A crawler's camera rolls on a hollow spindle, and this piece drives it from a hardened 13-tooth pinion of module 0.4, 19 mm off the axis, but must slip at 0.9 N m so that a twist by hand does not break the motor's gearbox. Rearward from the spindle's shoulder, the 12 mm seat carries two disc springs of 25 x 12.2 mm that fill 2.7 mm and press with 350 N, then this piece, then a 20 mm washer, keyed to the spindle, whose front face is at 5.2 mm, and an 18 mm ring nut that ends at 9.2; the pinion's teeth lie from 6.5 to 9.7 mm, and the bore around all but the pinion, which has its own pocket, is 37.5 mm. It runs dry of water, and 150 are needed a year.

The centre distance settles the teeth: 2 × 19/0.4 − 13 = 82. Their tips reach 33.6 mm, inside the 37.5 mm bore.

The springs and washer leave only 2.5 mm along the spindle, so the web is that thick. The rim reaches back over the washer and nut, which sit in a 22 mm recess 4 mm deep. This brings the 3.5 mm wide teeth over the pinion, where 2.7 mm of them mesh. At 0.9 N m they carry 55 N, about 120 MPa at the root, which drawn brass bears.

Brass also slides evenly on steel. With 350 N, mean radii of 8 and 6.5 mm and a friction coefficient of 0.18, it slips at 0.9 N m; the nut is set to the measured torque. The front face is 28 mm across, wider than the springs. The blank is turned and the teeth are hobbed, with a bore of 12.04 mm that runs freely on its seat.

The model, in FreeCAD:

```python
"""Roll gear. z runs forward along the roll axis; the spindle's shoulder lies at z = -17."""

import math
import FreeCAD as App
import Part
from FreeCAD import Vector

SLIP = 0.04
ROLL_TEETH = (-26.2, -22.7)
SPUR_M = 0.4
ROLL_Z = 82
ROLL_SPRING = (12.2, 25, 0.7, 1.35)
ROLL_SHOULDER = -17
ROLL_NUT = -23.2
GEAR_SEAT = 12
ROLL_WASHER = 1
HUB_R = 14


def polar(r, angle, z):
    return Vector(r * math.cos(math.radians(angle)), r * math.sin(math.radians(angle)), z)


def chamfered(points):
    """The corners of an outline; a third number chamfers that corner."""
    corners = []
    for before, p, after in zip(points[-1:] + points[:-1], points, points[1:] + points[:1]):
        for q in (before, after) if len(p) == 3 else ():
            share = p[2] / math.dist(p[:2], q[:2])
            corners.append((p[0] + (q[0] - p[0]) * share, p[1] + (q[1] - p[1]) * share))
        corners += [p] * (len(p) == 2)
    return corners


def outline(points):
    """A face through these corners: the half section (r, z) of a turned piece."""
    corners = [Vector(r, 0, z) for r, z in chamfered(points)]
    return Part.Face(Part.makePolygon(corners + corners[:1]))


def flank(module, teeth, backlash):
    """Radius and half angle of a 20 degree involute tooth at its root, middle and tip; the root lies outside the base circle."""
    pitch, pressure = module * teeth / 2, math.radians(20)
    base, root, tip = pitch * math.cos(pressure), pitch - 1.25 * module, pitch + module
    involute = lambda r: math.tan(math.acos(base / r)) - math.acos(base / r)
    half = lambda r: math.degrees(math.pi / 2 / teeth - backlash / 2 / pitch + involute(pitch) - involute(r))
    return [(r, half(r)) for r in (root, (root + tip) / 2, tip)]


def toothed(module, teeth, backlash, z):
    """The section of a spur gear with a tooth on +x."""
    points = flank(module, teeth, backlash)
    root = points[0]
    edges = []
    for a in (360 * k / teeth for k in range(teeth)):
        right = [polar(r, a - half, z) for r, half in points]
        left = [polar(r, a + half, z) for r, half in reversed(points)]
        following = polar(root[0], a + 360 / teeth - root[1], z)
        edges += [
            Part.Arc(*right).toShape(),
            Part.LineSegment(right[-1], left[0]).toShape(),
            Part.Arc(*left).toShape(),
            Part.LineSegment(left[-1], following).toShape(),
        ]
    return Part.Face(Part.Wire(edges))


ROLL_GEAR_FACE = ROLL_SHOULDER - 2 * ROLL_SPRING[3]  # a nut sets two disc springs to 350 N: the gear slips at 0.9 N m, which is 0.16 at a gearbox that bears 0.45
ROLL_GEAR = [(11, ROLL_TEETH[0], 0.3), (HUB_R, ROLL_TEETH[0]), (HUB_R, ROLL_GEAR_FACE, 0.3), ((GEAR_SEAT + SLIP) / 2, ROLL_GEAR_FACE),
             ((GEAR_SEAT + SLIP) / 2, ROLL_NUT + ROLL_WASHER), (11, ROLL_NUT + ROLL_WASHER)]
width = ROLL_TEETH[1] - ROLL_TEETH[0]

hub = outline(ROLL_GEAR).revolve(Vector(0, 0, 0), Vector(0, 0, 1), 360)
rim = toothed(SPUR_M, ROLL_Z, 0.05, ROLL_TEETH[0]).extrude(Vector(0, 0, width))
rim = rim.cut(Part.makeCylinder(HUB_R, width, Vector(0, 0, ROLL_TEETH[0])))
gear = hub.fuse(rim).removeSplitter()

result = gear
Part.show(result)
```
